Design the axle of a load roller at the tip of a pallet truck's fork. The roller turns; the axle stands still in its arm.

Measured from the roller's middle, alike on both sides:

- two 6204 ball bearings, 20 bore and 14 wide, with outer faces at 46.5;
- arm plates from 49 to 64, with 20 bores;
- fork sides at 80; with the forks raised for travel, their lower edges lie 46 above the axle's centre.

Each arm plate has a 5 mm cross hole, square to the axle, at 56.5.

The roller carries 6 kN in normal travel and 12 kN on a floor joint. The axle must slide in from the side and be replaceable. The floor is dry concrete. 240 are needed a year.

Bearings and arm all have 20 bores, so a plain bar of one diameter does the job. Hardened shafting is sold ground to h6, which suits the bearings as it comes. It only has to be cut off with an abrasive wheel, ground to a 0.4 chamfer and drilled once. Its skin is about 60 HRC, too hard for a common saw or drill, so the hole takes a solid carbide drill.

Each bearing's middle lies 17 inside the middle of its arm plate. On a floor joint the bending between the bearings is 6,000 × 17 = 102 Nm, and 102,000 / 785 gives 130 MPa, which is low for this steel.

The length is 128, flush with the arm's outer faces. That uses the full 15 of each plate and stays 16 clear of the fork's sides.

A 5 mm spring pin through the hole at 56.5 keeps the axle from turning and drifting. The hole lies inside the plate, outside the stretch between the bearings where the bending is greatest. One pin is enough, and driving it out frees the axle. This is done with the forks raised, and propped so that the roller is off the floor: the axle then slides out under the fork's side, 46 - 10 = 36 clear of it.

The model, in CadQuery:

```python
"""Roller axle."""

import cadquery as cq

ARM_X = 49
ARM_T = 15
SPRING_PIN = 5
ROLLER_BEARING = (20, 47, 14)


def ground_pin(d, length, cross=None):
    """A length of ground bar about its middle; `cross` is where its spring pin passes."""
    pin = cq.Workplane("XY").cylinder(length, d / 2).faces("|Z").edges().chamfer(0.4)
    if cross is not None:
        pin = pin.cut(
            cq.Workplane("XZ").center(0, cross).circle(SPRING_PIN / 2).extrude(d, both=True)
        )
    return pin


ROLLER_AXLE = (ROLLER_BEARING[0], 2 * (ARM_X + ARM_T), ARM_X + ARM_T / 2)

result = ground_pin(*ROLLER_AXLE)
```
